300 a year, for the track frames of a small carrier. The part sits on the inboard side of the frame's beam, a 60 mm square steel tube with 4 mm walls, and does two jobs.

First, it holds a 15 mm plastic wear plate that lies on the beam's top face. Two M6 screws come down through it, 18 mm from the beam's side and 44 mm apart. A sagging track slides on that plate and presses with about 100 N.

Second, it carries an M12 stop screw, which goes in horizontally from inboard, midway between the M6 screws and 30 mm below the beam's top. It passes through the beam's wall and ends the travel of a slide inside.

A cross tube stands 35 mm ahead of the stop screw's axis; touching it is allowed. The next frame plate is 57 mm from the beam, but its lower edge lies 14 mm above the stop screw's axis, so the screw can pass under it. Once the frame is bolted to the hull, the hull's wall stands behind, 72 mm from the beam. Mud and water.

A solid block gives all three screws their threads, so I saw it from 45 x 30 mm S235 bar, 70 mm long, and weld it to the beam with its top flush, where the wear plate can lie across both.

The 30 mm width puts 9 mm of steel outside the M6 screws and leaves 27 mm to the frame plate for the stop screw's head and a spanner. It also guides the M12 over 30 mm, where the beam's 4 mm wall alone would hold little more than two turns. The thread is cut after welding, through block and wall in one pass, so the two match. The stop screw, M12 x 40, takes 47.5 mm with its head, and the hull's wall leaves only 42 mm behind the block, so it goes in under the frame plate before the frame is bolted to the hull.

At 45 mm high, 9 mm of steel remains under the M12 hole. The M6 holes are blind with 10 mm of thread, and their drilled ends stop above the cross hole. The length leaves 13 mm from each M6 axis to the end. It is coated with the frame.

CAD program (CadQuery, mm):

```python
"""Guard lug. Carries the wear plate; the stop screw's thread runs through it and on through the beam's wall.

z = 0 is the beam's top, and x = 0 the stop screw's axis. The beam's side lies at y = -15, and +y points inboard.
"""

import cadquery as cq

BOTH = (-1, 1)
PITCH = {3: 0.5, 4: 0.7, 5: 0.8, 6: 1, 8: 1.25, 10: 1.5, 12: 1.75, 16: 2, 20: 2.5}
BEAM = 60
CLAMP_W = 48
CLAMP_SIZE = (70, 20, 16)
CLAMP_SCREWS = 44
LUG_W, LUG_H, LUG_THREAD_L = 30, 45, 10
STOP_THREAD = 12


def tapped_hole(d, length):
    """A blind thread, down from z = 0, with the tap drill's hole under it."""
    core = (d - PITCH[d]) / 2
    floor = length + 3 * PITCH[d]
    return (
        cq.Workplane("XZ")
        .polyline([(0, 0), (0, -floor - 0.6 * core), (core, -floor), (core, -length), (d / 2, -length), (d / 2, 0)])
        .close()
        .revolve(360, (0, 0, 0), (0, 1, 0))
    )


LUG_HOLES = [(way * CLAMP_SCREWS / 2, CLAMP_W - (BEAM + LUG_W) / 2) for way in BOTH]

lug = cq.Workplane("XY").rect(CLAMP_SIZE[0], LUG_W).extrude(-LUG_H)
for x, y in LUG_HOLES:
    lug = lug.cut(tapped_hole(6, LUG_THREAD_L).translate((x, y, 0)))
lug = lug.cut(
    cq.Workplane("XZ", origin=(0, 0, -BEAM / 2)).circle(STOP_THREAD / 2).extrude(LUG_W, both=True)
)

result = lug
```
